The rear door of a bench machine is a frame around a sheet panel. This is its horizontal member; the same piece serves at top and bottom.

- Uprights: 30 x 30, standing 444 apart. An M6 screw comes through each and reaches 10 mm into the middle of this member's end.
- Panel: 3 mm sheet of 1.6 kg, which enters the member by 6 mm along its whole length. It sits in a rubber gasket made for 6 mm slots, 8 mm deep in the slot.
- Top member: a small steel strike is glued to its flat inner side for a 40 N magnet.
- The door is opened by hand for service.
- 120 a year, all alike.

A slot along the whole length, a threaded hole in each end and a 30 mm square: stock slotted profile in 6063-T6 has all of these once it is sawn and tapped. It is cut to 444 to fit between the uprights.

The 30 mm size matches them, so the frame is flush on both sides. Its slot has a 6.2 mm mouth and is 9.75 mm deep, which takes the gasket's 8 mm with room below.

The 5 mm core hole is the tapping size for M6. The threads are 12 deep, so the screws pull tight before they run out of thread.

There are no cross holes, and the section is the same on all four sides. The piece therefore has no wrong way round, and one part number does for top and bottom. A 1.6 kg panel and a 40 N magnet ask nothing more of it.

The part in build123d (millimetres):

```python
"""Door rail."""

import functools
from build123d import *

Z = Vector(0, 0, 1)
PROFILE, DOOR_PROFILE = 40, 30
SLOTS = {40: (8.2, 4.5, 12.25, 20, 6.8), 30: (6.2, 3, 9.75, 16.3, 5)}  # slots I8 and I6: mouth, lip, floor, width, core
BOLTS = {40: (8, 14, 16), 30: (6, 10, 12)}  # thread, depth of the counterbore, depth of the end threads
DOOR_W = 504
DOOR_H = 484
DOOR_CLEAR = (DOOR_W - 2 * DOOR_PROFILE, DOOR_H - 2 * DOOR_PROFILE)
CLEAR = {3: 3.4, 4: 4.5, 5: 5.5, 6: 6.6, 8: 9}
COUNTERBORE = {3: 6.5, 4: 8, 5: 10, 6: 11, 8: 14}
ON_BASE = (Align.CENTER, Align.CENTER, Align.MIN)


def facing(point, way, across=None):
    """The place at point whose z is way and whose x is across."""
    return Plane(origin=point, x_dir=across, z_dir=way).location


def mirrored(half):
    """A closed outline from its right half."""
    return [*half, *[(-u, v) for u, v in reversed(half) if u]]


def boss(point, way, diameter, length, mode=Mode.ADD):
    with Locations(facing(point, way)):
        Cylinder(diameter / 2, length, align=ON_BASE, mode=mode)


def bore(point, way, diameter, depth):
    boss(point, way, diameter, depth, Mode.SUBTRACT)


def counterbored(point, way, thread, sink, depth):
    bore(point, way, CLEAR[thread], depth)
    bore(point, way, COUNTERBORE[thread], sink)


@functools.cache
def profile_section(size):
    mouth, lip, floor, width, core = SLOTS[size]
    face, root = size / 2, size / 2 - floor
    floor_half = root - 1.75
    groove = mirrored([(floor_half, root), (width / 2, root + width / 2 - floor_half), (width / 2, face - lip), (mouth / 2, face - lip), (mouth / 2, face)])
    with BuildSketch(mode=Mode.PRIVATE) as section:
        RectangleRounded(size, size, size / 10)
        Circle(core / 2, mode=Mode.SUBTRACT)
        with PolarLocations(0, 4):
            Polygon(*groove, align=None, mode=Mode.SUBTRACT)
        if size == PROFILE:
            with GridLocations(30, 30, 2, 2):
                Circle(2.75, mode=Mode.SUBTRACT)
    return section.sketch


def profile(size, length, tapped_ends=False, bolt_holes=()):
    """A length of slotted profile along z. Each bolt hole is its z and the side that is counterbored."""
    thread, sink, depth = BOLTS[size]
    extrude(profile_section(size), length, dir=Z)
    if tapped_ends:
        bore((0, 0, 0), Z, thread, depth)
        bore((0, 0, length), -Z, thread, depth)
    for z, side in bolt_holes:
        counterbored(side * (size / 2) + Z * z, -side, thread, sink, size)


@functools.cache
def make_door_rail():
    with BuildPart() as rail:
        profile(DOOR_PROFILE, DOOR_CLEAR[0], True)
    return rail.part


result = make_door_rail()
```
